Two gearmotors sit back to back on one axis in a pool cleaner's sealed box, and this part joins them and stops them from turning. Take the axis and the box's mid-plane as datum. The motors' faces are at 79 mm either side, each with a 22 mm spigot, 2.5 mm long, four M3 holes on a 28 mm circle and an 8 mm shaft, 12 mm long. The motors are 36 mm across and 4 mm apart behind. Output couplings begin at 82 mm. A pump motor 52 mm across stands on end at the mid-plane, its near side 20 mm behind the axis. The box's floor is 22.7 mm below the axis and climbs at 34 degrees from 9 mm ahead of it. Two bosses for 4.2 mm screws, 22.1 mm below the axis, stand 27 mm behind it, at 51 and 67 mm to one side. Bearings outside, centred 97.5 mm either side, carry the weight; peak torque is 1.3 N m a motor. The air is dry, and 150,000 are needed yearly.

Bearings carry the weight, so what remains is torque: 2 x 1.3 N m over 27 mm, or 96 N at the screws. One strip of 2 mm galvanised steel does it, bent into a U with a foot. Where the 30 mm wide foot leaves the base, 96 N on a 10.5 mm lever gives about 50 MPa. The base beside it also bends between the bearings and is loaded more: 96 N, 38.5 mm from one and 156.5 mm from the other, makes 3.0 N m, or about 180 MPa in its 24.5 mm width. Common DX51D has no guaranteed yield point, so the strip must be S250GD, which has 250 MPa; that is to be tested. At this volume a progressive die makes it in one pass.

The motors leave only 4 mm between them, too little to thread a 12 mm shaft through a round hole. Each upright therefore has a keyhole: the shaft drops in through an 8.6 mm slot, and the spigot then moves out into its 22.1 mm seat.

The screw holes would leave a web of about 1.2 mm beside that seat, too thin to punch in 2 mm steel. They open into it as slots, and the spigot does the centring.

CAD program (CadQuery, mm):

```python
"""Motor bracket. x runs across from the box's mid-plane, y rearward, z up; the motors' axis lies at y = 12.0, z = 99.7."""

import math
import cadquery as cq

CLEAR = {2.9: 3.3, 3.5: 4, 4.2: 4.8}
WHEELBASE = 330
TRACK_TEETH, FRONT_TEETH, REAR_TEETH = 98, 38, 23
TRACK_RIDGE = 5.5
PITCH = 10
for _ in range(8):  # the tooth pitch at which the cleaner's track closes round its wheels
    FRONT_R, REAR_R = (n * PITCH / (2 * math.pi) for n in (FRONT_TEETH, REAR_TEETH))
    FALL = 2 * math.atan((FRONT_R - REAR_R) / WHEELBASE)  # slope of the track's upper run
    PITCH = (2 * WHEELBASE + FRONT_R * (math.pi + FALL) + REAR_R * (math.pi - FALL)) / TRACK_TEETH
FRONT_AXLE = (0, FRONT_R + TRACK_RIDGE)
MODULE = 1.5
RING_TEETH = 69
PINION_TEETH = 20
GEAR_CENTRES = MODULE * (RING_TEETH - PINION_TEETH) / 2
DRIVE_ANGLE = 71  # degrees round the front axle at which the motors' axis lies
DRIVE_AXIS = (
    GEAR_CENTRES * math.cos(math.radians(DRIVE_ANGLE)),
    FRONT_AXLE[1] + GEAR_CENTRES * math.sin(math.radians(DRIVE_ANGLE)),
)
BOX_WALL = 3
BOX_SHELF = 74
GEARMOTOR_X = 79
GEARMOTOR_D = 36
GEARMOTOR_PCD = 28
GEARMOTOR_SPIGOT = 22
BRACKET_T, BRACKET_BEND, BRACKET_Z, BRACKET_FOOT = 2, 2, BOX_SHELF + BOX_WALL + 0.6, (44, 74)
BRACKET_Y = (-4.5, 4, 28.5, 46)  # front of the uprights, front of the base, rear of both, end of the foot
BRACKET_SCREWS, BRACKET_CORNER, GEARMOTOR_CLEAR, KEYHOLE_W = [(51, 39), (67, 39)], 3, 3.4, 8.6


def bracket_plate():
    """An upright above its bend."""
    (y0, y1, y2, _), low, top = BRACKET_Y, BRACKET_Z + BRACKET_T + BRACKET_BEND, DRIVE_AXIS[1] + 17.5
    return (
        cq.Workplane("YZ", origin=(GEARMOTOR_X, 0, 0))
        .polyline([(y2, low), (y2, top), (y0, top), (y0, low + 4), (y1, low)])
        .close()
        .extrude(BRACKET_T)
        .edges("|X").edges("<Y").edges("<Z")
        .fillet(2)
        .edges("|X and >Z")
        .fillet(BRACKET_CORNER)
    )


def bracket_bend():
    """The quarter bend between the base and an upright."""
    x, r, (_, y0, y1, _) = GEARMOTOR_X - BRACKET_BEND, BRACKET_BEND + BRACKET_T, BRACKET_Y
    z, s = BRACKET_Z + r, math.sqrt(0.5)
    return (
        cq.Workplane("XZ", origin=(0, y1, 0))
        .moveTo(x, z - r)
        .threePointArc((x + r * s, z - r * s), (x + r, z))
        .lineTo(x + BRACKET_BEND, z)
        .threePointArc((x + BRACKET_BEND * s, z - BRACKET_BEND * s), (x, z - BRACKET_BEND))
        .close()
        .extrude(y1 - y0)
    )


def bracket_base():
    """The base with the foot behind it."""
    x, (x0, x1), (_, y0, y1, y2) = GEARMOTOR_X - BRACKET_BEND, BRACKET_FOOT, BRACKET_Y
    foot_root = cq.selectors.BoxSelector(
        (x0 - 1, y1 - 1, BRACKET_Z - 1), (x1 + 1, y1 + 1, BRACKET_Z + BRACKET_T + 1)
    )
    return (
        cq.Workplane("XY", origin=(0, 0, BRACKET_Z))
        .polyline([(-x, y0), (x, y0), (x, y1), (x1, y1), (x1, y2), (x0, y2), (x0, y1), (-x, y1)])
        .close()
        .extrude(BRACKET_T)
        .edges("|Z and >Y")
        .fillet(BRACKET_CORNER)
        .edges(foot_root)
        .fillet(2)
    )


# a keyhole: the shaft drops in from above
keyhole = (
    cq.Workplane("YZ", origin=(GEARMOTOR_X, *DRIVE_AXIS))
    .circle(GEARMOTOR_SPIGOT / 2 + 0.05)
    .extrude(BRACKET_T)
    .moveTo(0, GEARMOTOR_D / 2)
    .rect(KEYHOLE_W, GEARMOTOR_D)
    .extrude(BRACKET_T)
)
for angle in (45, 135):  # the screw holes open into the bore: a web between them would be too thin to punch
    keyhole = (
        keyhole.moveTo(0, 0)
        .slot2D(GEARMOTOR_PCD + GEARMOTOR_CLEAR, GEARMOTOR_CLEAR, angle)
        .extrude(BRACKET_T)
    )

screw_holes = (
    cq.Workplane("XY", origin=(0, 0, BRACKET_Z))
    .pushPoints(BRACKET_SCREWS)
    .circle(CLEAR[4.2] / 2)
    .extrude(BRACKET_T)
)

result = (
    bracket_plate()
    .cut(keyhole)
    .union(bracket_bend())
    .mirror("YZ", union=True)
    .union(bracket_base())
    .cut(screw_holes)
)
```
